Two folding blades of a drone's rotor are held between a hub below and this piece above, kept 12 mm apart by a boss on the hub, 38 mm across, and at 3,500 rpm each blade pulls outward with 4.2 kN, half of it on this piece. From the 12 mm motor shaft, the blades pivot 43 mm out on either side on shoulder screws, 8 mm in diameter and 20 mm long under a 13 mm head, which must also enter the hub by at least 2.5 mm; nylon washers 26 mm across lie between it and the blades, and four M4 screws on a 28 mm circle, at 45 degrees to the line of the pivots, clamp it down. It runs outdoors, must not upset the balance, and 600 are made a year.

The pull runs from pivot to pivot, so the plate is a flat link, 116 mm long, with a 44 mm disc in the middle for the shaft and clamping screws.

The shoulder screw limits the thickness: 20 - 12 - 2.5 leaves 5.5 mm. At 5 mm the shoulder enters the hub by 3 mm.

Ears of 15 mm radius back the 26 mm washers fully. Between ear and disc the waist is 26 mm wide, with two 5 mm piercings that leave 16 x 5 mm of metal: 2,100 N / 80 mm² = 26 MPa. 7075-T6 has ample reserve for a load that comes back with every flight. Left bare outdoors this alloy pits, so the plate is anodised.

It is milled from flat bar, and the pivot holes and shaft bore are reamed in one set-up, so both blades sit at the same radius and the rotor stays balanced. The outline and piercings are symmetrical for the same reason.

CAD program (CadQuery, mm):

```python
"""Hub plate."""

import cadquery as cq

CLEAR = {2.5: 2.9, 3: 3.4, 4: 4.5, 5: 5.5, 6: 6.6}
MOTOR_SHAFT_D = 12
HUB_PIVOT, HUB_EAR_R, HUB_WAIST, HUB_DISC_R = 43, 15, 26, 22
HUB_T = 5
HUB_PCD = 28
HUB_PIERCE = (24, 6, 5)
PIVOT_D = 8


def hub_outline():
    pivots = [(-HUB_PIVOT, 0), (HUB_PIVOT, 0)]
    disc = cq.Workplane("XY").circle(HUB_DISC_R).extrude(HUB_T)
    ears = cq.Workplane("XY").pushPoints(pivots).circle(HUB_EAR_R).extrude(HUB_T)
    return (
        cq.Workplane("XY")
        .rect(2 * HUB_PIVOT, HUB_WAIST)
        .extrude(HUB_T)
        .union(disc)
        .union(ears)
        .edges("|Z")
        .filter(lambda e: abs(abs(e.Center().y) - HUB_WAIST / 2) < 0.01)
        .fillet(6)
    )


def make_hub_plate():
    return (
        hub_outline()
        .faces(">Z")
        .workplane(origin=(0, 0, HUB_T))
        .hole(MOTOR_SHAFT_D)
        .pushPoints([(-HUB_PIVOT, 0), (HUB_PIVOT, 0)])
        .hole(PIVOT_D)
        .rarray(2 * HUB_PIERCE[0], 2 * HUB_PIERCE[1], 2, 2)
        .hole(HUB_PIERCE[2])
        .polarArray(HUB_PCD / 2, 45, 360, 4)
        .hole(CLEAR[4])
        .pushPoints([(0, -HUB_PCD / 2), (0, HUB_PCD / 2)])
        .hole(HUB_PIERCE[2])
    )


result = make_hub_plate()
```
